- What it does: hangs a light laboratory gripper from a stage clamp made for 12.7 mm round posts.
- Lower end: a brass M6 x 1 thread, 14 mm deep, set in a plastic body. Its round face, 9.5 mm across, is the datum, and stands 1.3 mm proud of the plastic round it. Tightening must not load the plastic.
- Air hoses climb beside it, as near as 7.3 mm to its axis, up to about 70 mm above the datum. There they are 16 mm from the axis, and lean on outward to one side, where they reach about 84 mm. The clamp grips the post above 70 mm. Nothing may stand more than 120 mm above the datum.
- It carries 2.1 N hanging, and must not unscrew when students twist the gripper.
- At most 100 g. Damp hands and wet fruit; indoors.
- 20 a year, on a small lathe.

The clamp fixes the diameter at 12.7 mm. I make the length 90 mm, which leaves about 20 mm for the clamp above the hoses next to the post. On the side where they rise on to 84 mm, the clamp must keep within 15 mm of the axis. Stainless 303 turns and threads easily on a small lathe and stands damp hands. The shank weighs π/4 × 12.7² × 90 mm³ × 8 g/cm³ = 91 g and the stud under 3 g, inside the limit.

The stud is turned in one piece with the post: 12 mm long, with a 2 mm relief at the shoulder, so the thread can run out and the shoulder seats flat. That leaves 10 mm of M6 in the brass. The shoulder is wider than the brass face and bears on it alone, so the tightening force stays in the metal.

Thread locker and 1.5 N m should keep it from working loose, which a twist test must show. A bar through the 3.2 mm cross hole, 10 mm below the top, gives that torque. The centre hole in the top end is for the tailstock.

CAD program (CadQuery, mm):

```python
"""Post. Set with medium thread locker and tightened to 1.5 N m. Its shoulder, z = 0, bears on the insert's head alone, so no plastic is under preload."""

import math
import cadquery as cq

POST_D = 12.7
POST_LENGTH = 90  # its top end is in the clamp
POST_CHAMFER = 0.5
THREAD_D = 6  # M6
THREAD_LENGTH = 12
THREAD_CHAMFER = 0.8
RELIEF_D = 4.6
RELIEF_WIDTH = 2
CENTRE_HOLE_DEPTH = 2.5  # for the lathe's tailstock
TOMMY_HOLE_D = 3.2  # takes a bar to tighten the post
TOMMY_HOLE_DROP = 10

post = cq.Workplane("XY").circle(POST_D / 2).extrude(POST_LENGTH).edges("%CIRCLE").chamfer(POST_CHAMFER)
relief = cq.Workplane("XY").circle(RELIEF_D / 2).extrude(-RELIEF_WIDTH)
thread = (
    cq.Workplane("XY", origin=(0, 0, -THREAD_LENGTH))
    .circle(THREAD_D / 2)
    .extrude(THREAD_LENGTH - RELIEF_WIDTH)
    .edges("<Z")
    .chamfer(THREAD_CHAMFER)
)
centre_hole = (
    cq.Workplane("XZ", origin=(0, 0, POST_LENGTH))
    .polyline([(0, 0), (CENTRE_HOLE_DEPTH * math.tan(math.radians(30)), 0), (0, -CENTRE_HOLE_DEPTH)])
    .close()
    .revolve(360, (0, 0, 0), (0, 1, 0))
)
tommy_hole = (
    cq.Workplane("YZ", origin=(0, 0, POST_LENGTH - TOMMY_HOLE_DROP))
    .circle(TOMMY_HOLE_D / 2)
    .extrude(POST_D, both=True)
)

result = post.union(relief).union(thread).cut(centre_hole).cut(tommy_hole)
```
